The spring balancer of a robot arm pulls on the arm through this eye. It holds the outer ring of a sealed spherical roller bearing, 40 × 80 × 28 mm, centred on the eye's middle plane. At the other end it screws to a piston rod 60 mm across by an M24 stud that enters it by 28 mm; the rod's end face lies 95 mm from the bearing's centre.

The pull goes from 20.5 to 36.5 kN and back in every work cycle, always along the rod. The eye swings between two ears of the arm that stand at least 66 mm apart, and the arm's hub comes within 53 mm of the bearing's centre. It works in the open, in oil mist. Yearly number: 400.

The hub leaves a radius of 53 mm, so the eye gets 50. That puts 10 mm of steel round an 80 mm bearing. At the sides of the bore the section is about 750 mm², and 36.5 kN makes a mean of 49 MPa, which C45 bears cycle after cycle. I mill it from flat bar in two set-ups; a forging die isn't worth it for 400 plain shapes.

The eye is 36 mm wide, which leaves at least 15 mm to each ear. The bearing's seat is bored 32 mm deep from one side, with 0.03 mm of press. A 4 mm shoulder stays at the bottom and puts the bearing on the middle plane.

The neck is 56 mm wide and runs to the rod's face. Its M24 thread is 34 mm deep, and the drill's point stops nearly 6 mm short of the bearing's bore. Fillets of 15 mm lead the neck into the round.

The part in CadQuery (millimetres):

```python
"""Rod eye."""

import math
import cadquery as cq

TIGHT = 0.015  # on the radius of a pressed seat
LEAD_IN = 1
PITCH = 3

EYE = (50, 36, 95, 56)  # radius, width, neck length, neck width
EYE_BEARING = (40, 80, 28)
EYE_TAP = (24, 34)  # thread, depth

shoulder = math.sqrt(EYE[0] ** 2 - (EYE[3] / 2) ** 2)

eye = (
    cq.Workplane("YZ", origin=(-EYE[1] / 2, 0, 0))
    .moveTo(EYE[3] / 2, -shoulder)
    .threePointArc((0, EYE[0]), (-EYE[3] / 2, -shoulder))
    .lineTo(-EYE[3] / 2, -EYE[2])
    .lineTo(EYE[3] / 2, -EYE[2])
    .close()
    .extrude(EYE[1])
    .edges("|X")
    .edges(">Z")
    .fillet(15)
)

# The seat of the bearing's outer ring, with a lead-in
eye = (
    eye.faces(">X")
    .workplane(origin=(0, 0, 0))
    .cboreHole(EYE_BEARING[1] - 8, EYE_BEARING[1] - 2 * TIGHT, (EYE[1] + EYE_BEARING[2]) / 2)
    .faces(">X")
    .edges(cq.selectors.RadiusNthSelector(1))
    .chamfer(LEAD_IN)
)

# The tapped hole in the neck
d, depth = EYE_TAP
core = round(d - PITCH + 0.01, 1) / 2
drilled = depth + 3 * PITCH
tap = (
    cq.Workplane("XZ", origin=(0, 0, -EYE[2]))
    .polyline(
        [
            (0, 0),
            (d / 2, 0),
            (d / 2, depth),
            (core, depth),
            (core, drilled),
            (0, drilled + core * math.tan(math.radians(31))),
        ]
    )
    .close()
    .revolve(360, (0, 0, 0), (0, 1, 0))
)

result = eye.cut(tap)
```
